This bridge hangs under a drone gimbal's yaw motor and holds two legs, between which the camera tilts. The datum is where the yaw and pitch axes cross. The motor's rotor, 14 mm across, ends 32.4 mm up; it has two M1.6 threads 4.4 mm to either side and a 3 mm bore for flat leads, which go on to one leg. A cast arm lies above from 34 mm up. A notch in its rim, 7 to 9.5 mm from the yaw axis and 1.4 mm deep, runs 45° to each side of straight aft, and its ends must stop yaw at 33°.

The camera sweeps a radius of 20.3 mm and is 32.6 mm wide. The legs, each on two M1.6 screws, stand between 18.8 and 23.5 mm from the centre and must line up without adjusting. Camera and legs weigh about 60 g. Make 20,000 a year.

The legs' alignment and the thin room under the motor ask for a stiff, exact piece, so I die-cast it in A380, then drill and tap it.

The arch's underside is 25.6 mm up, 5.3 mm outside the camera's sweep, which leaves room for a lid over the motor's screws. A round hub tops out at 33.7 mm, 0.3 mm below the arm above. A recess 1.3 mm deep takes the rotor. A lug 24° wide rises from the hub into the notch: 90° less 24° leaves 33° each way. Straight sides would drag in the die, so all four have at least 2° of draft, about 0.05 mm a side over the lug's 1.5 mm. The 24° hold at the notch's mouth, 34 mm up, where the lug is widest inside the notch and meets its ends.

At both ends a stub points down, 16 to 23.6 mm above the pitch axis, and a leg laps its outer face. A small upright V on each lap, 2 mm wide and 0.7 mm high, sets the leg square before its two screws are tightened. The underside is hollow, which saves mass and gives the flat leads their way to the leg.

CAD program (CadQuery, mm):

```python
"""Yoke."""

import math
import cadquery as cq

CAST_DRAFT = 2
SMALL = 1.6
SMALL_CLEAR = 1.8
ROLL_Z = 40
PITCH_Z = 22
GIMBAL_MOTOR_D = 14
GIMBAL_MOTOR_H = 8
GIMBAL_MOTOR_BORE, GIMBAL_MOTOR_HOLES = 3, [(4.4, 0), (-4.4, 0)]
YAW_LUG = (7.7, 8.9)
YAW_LUG_SWEEP = 24
STOP_DEPTH = 1.2
ROLL_BEAM = (9, 16, 22)
YAW_CUP_D, YAW_CUP_TOP, GIMBAL_FLOOR = 18.4, 24, 1.6
YAW_FACE = ROLL_Z + YAW_CUP_TOP - GIMBAL_FLOOR - GIMBAL_MOTOR_H
FORK_DEPTH, FORK_HALF, FORK_INNER, FORK_LAP = 11.4, 23.5, 18.4, 21.3
FORK_Z, FORK_TOP, FORK_HUB_TOP, FORK_SHOULDER, FORK_STUB = 25.6, 31.4, 33.7, 23.6, 16
FORK_SCREWS = [(2.8, 19.6), (-2.8, 19.6)]
FORK_KEY = (2, 0.7)  # width and height of the V on each lap, which lines a leg up
CAP_PEG_D = 1.7
CAP_PEG_CIRCLE = 12.2
FAR = 200


def tan(degrees):
    return math.tan(math.radians(degrees))


def polar(radius, degrees):
    return radius * math.cos(math.radians(degrees)), radius * math.sin(math.radians(degrees))


def both(half):
    return [*half, *[(-u, v) for u, v in half][::-1]]


def level(z):
    return cq.Workplane("XY", origin=(0, 0, z))


def tower(sections):
    """Straight faces between closed sections."""
    return cq.Workplane(obj=cq.Solid.makeLoft(sections, True))


FORK_SEAT = YAW_FACE - PITCH_Z


def yaw_lug(z):
    """The lug's section at that height: it narrows by the draft on its way up, and has its full sweep at the notch's mouth."""
    root, mouth = FORK_HUB_TOP - 0.5, ROLL_Z + ROLL_BEAM[1] - PITCH_Z
    inset = (z - root) * tan(CAST_DRAFT)
    half = YAW_LUG_SWEEP / 2 - math.degrees((z - mouth) * tan(CAST_DRAFT) / YAW_LUG[0])
    inner, outer = YAW_LUG[0] + inset, YAW_LUG[1] - inset
    return (
        level(z)
        .moveTo(*polar(inner, 90 - half))
        .threePointArc(polar(inner, 90), polar(inner, 90 + half))
        .lineTo(*polar(outer, 90 + half))
        .threePointArc(polar(outer, 90), polar(outer, 90 - half))
        .close()
        .val()
    )


def lap_face(z):
    """Where a fork leg lies on the yoke's stub."""
    return FORK_LAP - (FORK_SHOULDER - z) * tan(CAST_DRAFT)


def fork_key(z):
    """The key's section at that height."""
    width, height = FORK_KEY
    outline = both([(0.3, height), (width / 2, 0), (width / 2, -0.5)])
    return level(z).polyline([(lap_face(z) + x, y) for y, x in outline]).close().val()


def yoke_casting():
    arch = (
        cq.Workplane("XZ", origin=(0, FORK_DEPTH, 0))
        .polyline(both([
            (FORK_INNER - 0.2, FORK_Z),
            (FORK_INNER + 0.4, FORK_STUB),
            (lap_face(FORK_STUB), FORK_STUB),
            (FORK_LAP, FORK_SHOULDER),
            (FORK_HALF, FORK_SHOULDER),
            (FORK_HALF - 0.3, FORK_TOP),
        ]))
        .close()
        .extrude(2 * FORK_DEPTH)
    )
    arch = arch.edges("|Y").filter(lambda e: abs(e.Center().z - FORK_Z) < 0.01).fillet(2)
    arch = arch.edges("|Y and >Z").fillet(5)

    # Both sides narrow by the draft, up and down from the shoulder
    drafted = (
        cq.Workplane("YZ", origin=(-FAR / 2, 0, 0))
        .polyline(both([
            (FORK_DEPTH / 2 - abs(z - FORK_SHOULDER) * tan(CAST_DRAFT), z)
            for z in (FORK_STUB, FORK_SHOULDER, FORK_TOP)
        ]))
        .close()
        .extrude(FAR)
    )

    hub = level(FORK_Z).circle(YAW_CUP_D / 2).extrude(FORK_HUB_TOP - FORK_Z, taper=CAST_DRAFT)
    seat = level(FORK_SEAT).circle((GIMBAL_MOTOR_D + 0.3) / 2).extrude(FORK_HUB_TOP - FORK_SEAT, taper=-8)
    lug = tower([yaw_lug(z) for z in (FORK_HUB_TOP - 0.5, ROLL_Z + ROLL_BEAM[1] + STOP_DEPTH - PITCH_Z)])
    key = tower([fork_key(z) for z in (FORK_STUB, FORK_SHOULDER + 0.2)])

    round_room = (
        level(FORK_Z)
        .circle((CAP_PEG_CIRCLE + CAP_PEG_D + 0.2) / 2)
        .extrude(FORK_SEAT - GIMBAL_FLOOR - FORK_Z, taper=4)
    )
    long_room = (
        level(FORK_Z - 2)
        .placeSketch(cq.Sketch().rect(2 * (FORK_INNER - 1), 7.2).vertices().fillet(1.2))
        .extrude(FORK_TOP - 2.2 - (FORK_Z - 2), taper=5)
    )

    return (
        arch.intersect(drafted)
        .union(hub)
        .cut(seat)
        .union(lug)
        .union(key)
        .union(key.mirror("YZ"))
        .cut(round_room)
        .cut(long_room)
    )


motor_holes = level(FORK_Z).pushPoints(GIMBAL_MOTOR_HOLES).circle(SMALL_CLEAR / 2).extrude(FORK_HUB_TOP - FORK_Z)
motor_bore = level(FORK_Z).circle(GIMBAL_MOTOR_BORE / 2).extrude(FORK_HUB_TOP - FORK_Z)
screw_holes = (
    cq.Workplane("YZ", origin=(-FORK_HALF, 0, 0))
    .pushPoints(FORK_SCREWS)
    .circle(SMALL / 2)
    .extrude(2 * FORK_HALF)
)

result = yoke_casting().cut(motor_holes).cut(motor_bore).cut(screw_holes)
```
